Two alike bars carry the feeler rod across a small robot's front. Each hangs on a 4 mm hinge rod, the datum, and straddles a fixed eye 10 mm wide and 9 mm across. The 4 mm feeler rod passes through it 85 mm down. At rest the bar leans 27° forward, held by a beam whose upright front face is 5.5 mm behind the hinge. When hit it swings back 5.5°, until a fixed pad meets its back 28 to 34 mm down. On the way it must press a switch lever 23 mm down, at a point that can be set, against a return spring 4 mm across. That spring acts 18 mm down and 7.2 mm to one side, left on one bar and right on the other. A shove at the rod's end loads one bar with 75 N. Twenty a year.

The shove bends the bar over the pad's lower edge: 75 N x 51 mm = 3.8 N m. A section 30 mm wide and 5 mm thick has 125 mm³, so it sees 31 MPa. Printed PA12 holds that, though with little to spare; a push in the middle gives a third.

Two knuckles straddle the eye with 0.3 mm of play at each side. Heels above the hinge meet the beam's face and set the 27°. The rod's barrel at the bottom is 8 mm across. Both bores are reamed to 4.1 mm, parallel, in one jig, and the feeler rod slides in freely, so each bar finds its own place on the hinge.

A threaded insert 23 mm down holds an M3 set screw, whose tip presses the switch lever and sets when it trips. Spring seats 1.5 mm deep lie on both sides, so one shape serves left and right.

The part in CadQuery (millimetres):

```python
"""Bumper bar. Hangs along -z from the hinge, its back toward +x. The heels rest on the nose beam; two spring seats let it serve either side."""

import math

import cadquery as cq

GRID = 15
HALF = GRID / 2
EDGE = 0.4  # chamfer on the flat bar's edges
LEAD_IN = 0.3  # at the mouths of the bores
ROD_RUN_D = 4.1
END_PLAY = 0.3
SCREW_HOLE = 3.3
INSERT_D, INSERT_L = 4, 4  # M3 heat-set insert
PLATE_L = 180
PLATE_FRONT = -75
SLOT_X = [PLATE_FRONT + HALF + GRID * k for k in range(PLATE_L // GRID)]
POST_X = SLOT_X[0]
BEAM_X = POST_X - GRID
HINGE = cq.Vector(-95.5, 0, 92)
SLANT = 27  # of the bars, from upright
BAR_W = 30
BAR_T = 5
BAR_BACK = 1
BAR_REACH, BAR_FACE = 85, (11, 78)  # down from the hinge: the feeler rod, the flat face
EYE_D, TONGUE_W, BARREL_D, BARREL_W, COLLAR_D = 9, 10, 8, 20, 7
KNUCKLE_BACK, KNUCKLE_RIB = 3.5, (9, 20)  # its rib runs out between these depths
HEEL_Z = (7, 10)  # the rest stop, over the hinge
ARM_W = 8
SWITCH_DOWN, STRIKER_DOWN = 18, 23  # a set screw in each bar sets its switch
SWITCH_T = 6.4
SPRING_SEAT_D, SPRING_SEAT_DEPTH, SPRING_Y = 4.8, 1.5, (SWITCH_T + ARM_W) / 2


def bore(d, length, lead=LEAD_IN):
    """The room of a hole from y = 0 along +y, with a lead-in at both ends."""
    return (
        cq.Workplane("XY")
        .polyline([(0, 0), (d / 2 + lead, 0), (d / 2, lead), (d / 2, length - lead), (d / 2 + lead, length), (0, length)])
        .close()
        .revolve(360, (0, 0), (0, 1))
    )


slant = math.radians(SLANT)
heel_x = BEAM_X - HALF - HINGE.x
heel = [
    (heel_x * math.cos(slant) - z * math.sin(slant), heel_x * math.sin(slant) + z * math.cos(slant))
    for z in HEEL_Z
]
front, fork = BAR_BACK - BAR_T, TONGUE_W / 2 + END_PLAY

bar = (
    cq.Workplane("XY", origin=(front, 0, -BAR_FACE[1]))
    .box(BAR_T, BAR_W, BAR_FACE[1] - BAR_FACE[0], centered=(False, True, False))
    .edges()
    .chamfer(EDGE)
)

knuckle_w = BAR_W / 2 - EDGE - fork
knuckle = (
    cq.Workplane("XZ", origin=(0, -fork, 0))
    .polyline([
        (front, -KNUCKLE_RIB[1]),
        (BAR_BACK, -KNUCKLE_RIB[1]),
        (KNUCKLE_BACK, -KNUCKLE_RIB[0]),
        (KNUCKLE_BACK, 0),
        *heel,
        (heel[1][0] - 5, heel[1][1] - 1.5),
        (front, 0),
    ])
    .close()
    .extrude(knuckle_w)
    .union(cq.Workplane("XZ", origin=(0, -fork, 0)).circle(EYE_D / 2).extrude(knuckle_w))
)
bar = bar.union(knuckle).union(knuckle.mirror("XZ"))

barrel = (
    cq.Workplane("XZ")
    .moveTo(BAR_BACK, 1 - BAR_FACE[1])
    .lineTo(front, 1 - BAR_FACE[1])
    .lineTo(front, -BAR_REACH)
    .threePointArc(
        (0, -BAR_REACH - BARREL_D / 2),
        (BAR_BACK, -BAR_REACH + math.sqrt((BARREL_D / 2) ** 2 - BAR_BACK**2)),
    )
    .close()
    .extrude(BARREL_W / 2, both=True)
)
bar = bar.union(barrel)
bar = bar.cut(bore(ROD_RUN_D, BAR_W - 2 * EDGE).translate((0, EDGE - BAR_W / 2, 0)))

# the feeler rod slides in freely, so each bar finds its own place on the hinge
collar = cq.Workplane("XZ", origin=(0, 0, -BAR_REACH)).circle(COLLAR_D / 2).extrude(BAR_W / 2, both=True)
bar = bar.union(collar).cut(bore(ROD_RUN_D, BAR_W).translate((0, -BAR_W / 2, -BAR_REACH)))

spring_seats = (
    cq.Workplane("YZ", origin=(BAR_BACK - SPRING_SEAT_DEPTH, 0, 0))
    .pushPoints([(side * SPRING_Y, -SWITCH_DOWN) for side in (-1, 1)])
    .circle(SPRING_SEAT_D / 2)
    .extrude(BAR_T)
)
bar = bar.cut(spring_seats)

# the insert, and its screw beyond the shoulder
result = (
    bar.copyWorkplane(cq.Workplane("YZ", origin=(BAR_BACK, 0, 0)))
    .pushPoints([(0, -STRIKER_DOWN)])
    .cboreHole(SCREW_HOLE, INSERT_D, INSERT_L)
)
```
